Needed: the bearing housing of a powered prosthetic wrist, 50 a year. z is zero at the forearm's end and positive toward the hand.

It slides into a 45.5 mm bore that starts at z = -1.5 and must finish flush with a 50 mm forearm. Three M3 countersunk screws come in at z = -17.5, at 60°, 180° and 300°.

Inside turn:
- a 39.5 mm coupling, z -13.5 to 1.5, so it stands out of the end
- bearing 17 × 26 × 5, z -19 to -14, fitted last with its shaft, so it must slide
- bearing 12 × 21 × 5, z -32.5 to -27.5
- a gear 21 mm across, z -38 to -33
- its pinion, 10 mm across, centred 14.5 mm off the axis at 0°, whose tip needs a 5 × 3 mm bush from z = -32.7

A motor plate closes the end at z = -40.5, with M2.5 screws on radius 18 mm at 70°, 180° and 290°, and 3 mm dowels at 125° and 235°. On its inner face stand the heads of the motor's two M2 screws, 3.8 mm across and 1.6 mm high, 5.5 mm to either side of the pinion's centre.

Bearing loads reach 990 N at the hand side and 880 N behind.

Two bearings 13.5 mm apart carry nearly 1 kN each, so their seats must be in line. One turned piece gives that if its second seat is trued to the first: they open to opposite ends, so the piece is turned round between them. The first seat must run true within 0.02 mm before the second is bored. 6061-T6 is strong enough for such short, thick seats.

Outside it is 45.3 mm, an easy slide into the forearm, with a 50 mm flange 1.5 mm thick that sets the depth and ends flush. A waist of 30 mm is turned between the bearings.

The rear seat is 20.99 mm, a light press. The front seat is 26.02 mm, so that bearing slides in with the shaft and is bonded. The coupling has 0.5 mm of air all round, and so has the gear.

An 11 mm wide pocket, milled from the back, takes the pinion. It is 16.4 mm long, to clear the motor's screw heads too. A reamed 5 mm seat in its floor holds the bush, so the pinion is supported at its far end.

The three radial M3 holes are 6.3 mm deep. With their core holes they stop about 2.3 mm short of the front bearing's seat.

CAD program (build123d, mm):

```python
"""Wrist collar."""

import math
from build123d import *

WRIST_D = 50
CUT = Mode.SUBTRACT


def turned(points, plane=Plane.XZ, axis=Axis.Z, mode=Mode.ADD):
    """Revolves an outline of (radius, height) or (radius, height, corner radius) into the piece being built."""
    return revolve(plane * outline(points), axis=axis, mode=mode)


def outline(points):
    """A face through corners (x, y) or (x, y, corner radius)."""
    face = Face(Wire.make_polygon([p[:2] for p in points]))
    for p in (p for p in points if len(p) > 2):
        face = face.fillet_2d(p[2], [min(face.vertices(), key=lambda v: math.hypot(v.X - p[0], v.Y - p[1]))])
    return face if face.normal_at().Z > 0 else -face


def slab(points, low, high, plane=Plane.XY, mode=Mode.ADD):
    """Extrudes an outline between two heights into the piece being built."""
    return extrude(plane.offset(low) * (outline(points) if isinstance(points, list) else points), amount=high - low, dir=plane.z_dir, mode=mode)


def polar(radius, angle):
    return radius * math.cos(math.radians(angle)), radius * math.sin(math.radians(angle))


def facing(origin, z_dir, x_dir=(1, 0, 0)):
    return Plane(origin=origin, x_dir=x_dir, z_dir=z_dir)


def radial(angle, radius, z):
    """Looks out from the axis."""
    return facing((*polar(radius, angle), z), (*polar(1, angle), 0), (0, 0, 1))


def block(x0, x1, y0, y1, r=0):
    return [(x, y, r) if r else (x, y) for x, y in ((x0, y0), (x1, y0), (x1, y1), (x0, y1))]


def slot(a, b, width):
    """A face with round ends about two points."""
    with BuildSketch(mode=Mode.PRIVATE) as shape:
        SlotCenterPoint(((a[0] + b[0]) / 2, (a[1] + b[1]) / 2), b, width)
    return shape.sketch


PITCH = {1.6: 0.35, 2: 0.4, 2.5: 0.45, 3: 0.5, 4: 0.7, 5: 0.8}
PRESS = 0.01  # interference of the bearings in their housings and on their journals
DOWEL_SEAT = {2: 2, 3: 2.99, 4: 3.99, 5: 4.99, 6: 5.99}


def drilled(profile, spots, plane):
    """Cuts a turned shape, which hangs below the plane, at each spot."""
    tool = Solid.revolve(Plane.XZ * outline(profile), 360, Axis.Z)
    return add([plane * (Pos(*spot) * tool) for spot in spots], mode=CUT)


def tapped(d, depth, spots, plane):
    """Blind threads into the plane; a flat-bottomed core hole goes two pitches further."""
    core, floor = (d - PITCH[d]) / 2, depth + 2 * PITCH[d]
    return drilled([(0, 0), (d / 2, 0), (d / 2, -depth), (core, -depth), (core, -floor), (0, -floor)], spots, plane)


def reamed(d, depth, spots, plane):
    """Blind seats for pressed dowels; the pilot hole goes a little further."""
    r, pilot = DOWEL_SEAT[d] / 2, d / 2 - 0.1
    return drilled([(0, 0), (r, 0), (r, -depth), (pilot, -depth), (pilot, -depth - 0.7), (0, -depth - 0.7)], spots, plane)


IDLE_BEARING = (17, 26, 5)
FRAME_DOWEL = 3
WRIST_BORE, COLLAR_L, COLLAR_LIP, COLLAR_SCREWS, COLLAR_SCREW_AT = 45.5, 40.5, 1.5, (60, 180, 300), (25.3, -17.5)
WRIST_MODULE, WRIST_GEAR, WRIST_PINION, WRIST_GEAR_Z = 0.5, 40, 18, (-38, -33)
WRIST_MOTOR_AT = (WRIST_MODULE * (WRIST_GEAR + WRIST_PINION) / 2, 0)
TAIL_BEARING, NOSE_Z, TAIL_Z = (12, 21, 5), -19, -32.5  # a 6801 at the gear, and a 6803 at the hand
WRIST_PLATE_T, WRIST_SCREWS, WRIST_DOWELS = 2.5, [polar(18, a) for a in (70, 180, 290)], [polar(18, a) for a in (125, 235)]
PINION_POCKET, PINION_FLOOR, TIP_BUSH = ((WRIST_MOTOR_AT[0], -2.7), (WRIST_MOTOR_AT[0], 2.7), 11), WRIST_GEAR_Z[1] + 0.3, (3, 5, 3)  # the bush carries the far end of the motor's shaft
COUPLING_D = 39.5
WRIST_COLLAR_OUTSIDE = [(WRIST_D / 2, 0), (WRIST_D / 2, -COLLAR_LIP), (WRIST_BORE / 2 - 0.1, -COLLAR_LIP), (WRIST_BORE / 2 - 0.1, 0.5 - COLLAR_L), (WRIST_BORE / 2 - 0.6, -COLLAR_L)]
WRIST_COLLAR_WAIST, WRIST_THREAD, COLLAR_THREAD, WRIST_DOWEL_L = (15, -28, -21.5), 6.5, 6.3, 8

tail, nose, recess, floor = (TAIL_BEARING[1] - PRESS) / 2, (IDLE_BEARING[1] + 0.02) / 2, COUPLING_D / 2 + 0.5, NOSE_Z + IDLE_BEARING[2]
end = facing((0, 0, -COLLAR_L), (0, 0, -1))
with BuildPart() as collar:
    turned([*WRIST_COLLAR_OUTSIDE, (tail + 0.5, -COLLAR_L), (tail + 0.5, TAIL_Z - 0.5), (tail, TAIL_Z), (tail, TAIL_Z + TAIL_BEARING[2]), (tail - 1.2, TAIL_Z + TAIL_BEARING[2]), (tail - 1.2, TAIL_Z + 7), (nose - 1.5, TAIL_Z + 7),
            (nose - 1.5, NOSE_Z), (nose, NOSE_Z), (nose, floor - 0.3), (nose + 0.3, floor), (recess, floor), (recess, -0.5), (recess + 0.5, 0)])
    turned(block(WRIST_COLLAR_WAIST[0], WRIST_D, *WRIST_COLLAR_WAIST[1:]), mode=CUT)
    slab(slot(*PINION_POCKET), -COLLAR_L, PINION_FLOOR, mode=CUT)
    reamed(TIP_BUSH[1], TIP_BUSH[2], [WRIST_MOTOR_AT], facing((0, 0, PINION_FLOOR), (0, 0, -1)))
    tapped(2.5, WRIST_THREAD, WRIST_SCREWS, end)
    reamed(FRAME_DOWEL, WRIST_DOWEL_L - WRIST_PLATE_T, WRIST_DOWELS, end)
    for angle in COLLAR_SCREWS:
        tapped(3, COLLAR_THREAD, [(0, 0)], radial(angle, WRIST_BORE / 2 - 0.1, COLLAR_SCREW_AT[1]))

result = collar.part
```
